- Front panel in the drum-shaped base of a delivery robot. Two depth cameras look out through it. 1,500 a year.
- Datum: the drum's axis and the floor; the front is -y.
- Opening in the drum (radius 259): from x = ±160 at z = 116 through ±192 at z = 160 to ±230 at z = 195, where a ledge closes it. These figures hold at y = -260: the edges taper by 1 degree, so the opening widens toward the rear and reaches ±234 at its upper corners. The ledge has a 3 mm rim down to z = 195 along the drum's skin; behind the rim its underside is at z = 202.
- Cameras: fronts 90 x 25 mm, centred at x = ±73, y = -210, z = 134, looking 36 degrees outward and 24 up. Dark panes, 1.5 mm thick, are glued in front of them.
- A lidar stands behind the panel's top, 37 mm across, at y = -231; its screw heads reach down to z = 185.
- Fixing: steel brackets at x = ±122, y = -145, z = 172, screwed from behind.
- It comes off to the front, and the brackets with it: their own screws are undone from above. Knocks from chairs, wet cloths.

Cameras behind the plain drum would look through it at a slant. So I sink a recess into the panel, with two flat faces square to the cameras' view: turned 36 degrees outward and leaning back 29 degrees in section. Each has an 80 x 17 mm opening, and the pane is glued behind it.

The recess can't run straight up, because the lidar's screws reach down to z = 185. There the panel swells forward in a rounded brow whose underside is at z = 178 to 181.

All these faces open toward the front, so one injection mould drawn along y forms them without slides. PC-ABS stands the knocks better than plain ABS. The wall is 3 mm with 1.5 mm radii in the inside corners, and the outline leaves a 0.5 mm seam at the sides and the bottom. At the top the panel has to pass under the ledge's rim, so it ends 0.4 to 1.7 mm below the rim.

Behind the rim the recess's walls stop 8 mm short of the ledge's underside, because the panel has to come out under the rim. Left open, that gap would let a wet cloth push water toward the cameras. So I ask the ledge's designer for a strip of soft closed-cell foam, 10 mm thick and 6 mm wide, glued under the ledge above these walls and the brow's, from rim to rim; that width still fits between the lidar and the rim. The strip hangs down to z = 192 and the panel's edge there lies at z = 193.3 to 194.4, so the edge squeezes it by at least 1.3 mm.

Two cored bosses run back to the brackets and take 3.5 mm thread-forming screws from behind, so no screw shows.

The model, in CadQuery:

```python
"""Fascia."""

import math
import cadquery as cq

WALL, DRAFT, SEAM = 3, 1, 0.5
LEAN = math.tan(math.radians(DRAFT))
ROOT_R = WALL / 2
BASE_R = 260
SHELL_Z = 113
SHELL_TOP = 195
FASCIA_EDGE = [(160, 116), (192, 160), (230, SHELL_TOP)]  # x, z of its seam
RECESS_Z, RECESS_NOSE, RECESS_CORNER_X = 121, (18, -267), 122
RECESS_YAW, RECESS_FLARE, RECESS_RAKE = 36, 28, 29  # camera faces, side faces, and how far both lie back
BROW_Y, BROW_R, BROW_Z = -200, 57, 181  # the swelling under the lidar
WINDOW_X, WINDOW_Z, WINDOW = 77, 137, (80, 17)
MID_FRONT_Y = -145
PANEL_X = RECESS_CORNER_X
PANEL_Z = 172
SIDES = (-1, 1)


def tan(degrees):
    return math.tan(math.radians(degrees))


def both(half):
    """A symmetric outline from its right half."""
    return [*half, *[(-p[0], *p[1:]) for p in reversed(half)]]


def across(y):
    """The plane at y on which x and z are drawn; it looks to the front."""
    return cq.Plane.named("XZ", (0, y, 0))


def outline(plane, corners):
    """A polygon; a third number rounds that corner. The first corner is sharp."""
    drawing = cq.Workplane(plane).moveTo(*corners[0][:2])
    for before, corner, after in zip(corners, corners[1:], [*corners[2:], corners[0]]):
        p = cq.Vector(*corner[:2])
        if len(corner) == 3:
            a = (p - cq.Vector(*before[:2])).normalized()
            b = (cq.Vector(*after[:2]) - p).normalized()
            reach = corner[2] * math.tan(a.getAngle(b) / 2)
            start, end = p - a * reach, p + b * reach
            drawing = drawing.lineTo(start.x, start.y).tangentArcPoint((end.x, end.y), relative=False)
        else:
            drawing = drawing.lineTo(p.x, p.y)
    return drawing.close()


def beside(path, distance):
    """The path moved to its left, with its rounded corners about the same centres."""
    ways = [(cq.Vector(*b[:2]) - cq.Vector(*a[:2])).normalized() for a, b in zip(path, path[1:])]
    moved = []
    for point, a, b in zip(path, [ways[0], *ways], [*ways, ways[-1]]):
        p = cq.Vector(*point[:2]) + cq.Vector(-a.y - b.y, a.x + b.x) * (distance / (1 + a.dot(b)))
        moved.append((p.x, p.y, *[r - math.copysign(1, a.cross(b).z) * distance for r in point[2:]]))
    return moved


def window_plane(side):
    """On a camera face of the recess, in the middle of its window; z looks out."""
    y = RECESS_NOSE[1] + (WINDOW_X - RECESS_NOSE[0]) * tan(RECESS_YAW) + (WINDOW_Z - RECESS_Z) * tan(RECESS_RAKE)
    return cq.Plane((side * WINDOW_X, y, WINDOW_Z), (1, side * tan(RECESS_YAW), 0), (side * tan(RECESS_YAW), -1, tan(RECESS_RAKE)))


def shell_radius(z):
    return BASE_R - 1 + (z - SHELL_Z) * LEAN


def shell_drum(inset):
    return outline(across(0), [(0, SHELL_Z), (shell_radius(SHELL_Z) - inset, SHELL_Z), (shell_radius(SHELL_TOP + 5) - inset, SHELL_TOP + 5), (0, SHELL_TOP + 5)])


def panel_prism(edge, side, gap):
    """All that a panel with that seam takes, toward the front (-1) or the rear (1); it narrows outward by the draft."""
    (x0, z0), (x1, z1) = edge[-2:]
    seam = [(0, edge[0][1]), *edge[:-1], (x1 + (x1 - x0) * 10 / (z1 - z0), z1 + 10)]
    wires = [outline(across(side * y), both(beside(seam, gap + (y - BASE_R) * LEAN)[1:])).val() for y in (100, BASE_R + 10)]
    return cq.Workplane(obj=cq.Solid.makeLoft(wires, True))


def recess(grow):
    """The hollow in which the two depth cameras look forward, outward and up."""
    x, y = RECESS_NOSE
    back, deep = 10 * tan(RECESS_RAKE), (RECESS_CORNER_X - x) * tan(RECESS_YAW)
    right = [(x, y - back, 35), (RECESS_CORNER_X, y - back + deep, 14), (260, y - back + deep - (260 - RECESS_CORNER_X) * tan(RECESS_FLARE))]
    line = beside([*[(-p[0], *p[1:]) for p in reversed(right)], *right], grow * 1.1)
    rake = cq.Vector(0, tan(RECESS_RAKE), 1)
    floor = RECESS_Z - grow
    plan = outline(cq.Plane.named("XY", (0, 0, RECESS_Z - 10)), [*line, (line[-1][0], -340), (line[0][0], -340)])
    below = cq.Workplane(cq.Plane((0, -BASE_R, floor), (1, 0, 0), (0, -tan(3), 1))).rect(1000, 1000).extrude(-100)
    brow = outline(
        across(BROW_Y),
        [(0, BROW_Z + grow - 3), (BROW_R - grow - 3, BROW_Z + grow, 7 - grow), (BROW_R - grow + 3, BROW_Z + 40), (0, BROW_Z + 40)],
    ).revolve(360, (0, 0), (0, 1))
    return (
        cq.Workplane(obj=cq.Solid.extrudeLinear(plan.val(), [], rake * 100))
        .cut(below)
        .faces("<Z")
        .edges()
        .filter(lambda e: abs(e.Center().x) < 240 and e.Center().y > -300)
        .fillet(5 + grow)
        .cut(brow)
        # the curves along which the brow grows out of the camera faces
        .edges()
        .filter(
            lambda e: e.geomType() not in ("LINE", "CIRCLE")
            and abs(e.Center().x) < BROW_R + 10
            and BROW_Z - 5 < e.Center().z < SHELL_TOP + 10
        )
        .fillet(ROOT_R + grow)
    )


def fascia_body(inset, corner=0):
    """corner: the radius where the recess meets the drum."""

    def on_drum(edge):
        p = edge.positionAt(0.5)
        return p.y < -100 and SHELL_Z + 1 < p.z < SHELL_TOP and abs(math.hypot(p.x, p.y) - shell_radius(p.z) + inset) < 0.05

    body = shell_drum(inset).revolve(360, (0, 0), (0, 1)).cut(recess(inset))
    if corner:
        body = body.edges().filter(on_drum).fillet(corner)
    return body


def panel_top(side):
    """Cuts the panel off under the ledge, with draft."""
    return cq.Plane((0, side * 120, SHELL_TOP - 0.3), (1, 0, 0), (0, side * LEAN * 0.6, 1))


def screw_bosses(tips, room):
    """Cored bosses for 3.5 mm thread-forming screws, from these tips forward into the wall round the room."""
    bosses = cq.Workplane()
    for tip in tips:
        boss = cq.Solid.makeCone(6.6 / 2, 6.6 / 2 + 40 * LEAN, 40, cq.Vector(*tip), cq.Vector(0, -1, 0))
        core = cq.Solid.makeCone(1.45, 1, 40, cq.Vector(*tip), cq.Vector(0, -1, 0))
        bosses = bosses.add(boss.cut(core))
    return bosses.combine().intersect(room)


fascia = (
    fascia_body(0)
    .cut(fascia_body(WALL, ROOT_R))
    .intersect(panel_prism(FASCIA_EDGE, -1, SEAM))
    .cut(cq.Workplane(panel_top(-1)).rect(1000, 1000).extrude(50))
    .cut(cq.Workplane("XY", origin=(0, 0, SHELL_TOP - 0.35)).rect(1000, 1000).extrude(50))  # a land for the gate
    .union(screw_bosses([(s * PANEL_X, MID_FRONT_Y, PANEL_Z) for s in SIDES], fascia_body(WALL / 2)))
)
for side in SIDES:
    pane = cq.Face.makeFromWires(cq.Workplane(window_plane(side)).workplane(offset=1).rect(*WINDOW).val())
    pane = pane.fillet2D(6, pane.Vertices())
    fascia = fascia.cut(cq.Workplane(obj=cq.Solid.extrudeLinear(pane, cq.Vector(0, 9, 0))))

result = fascia
```
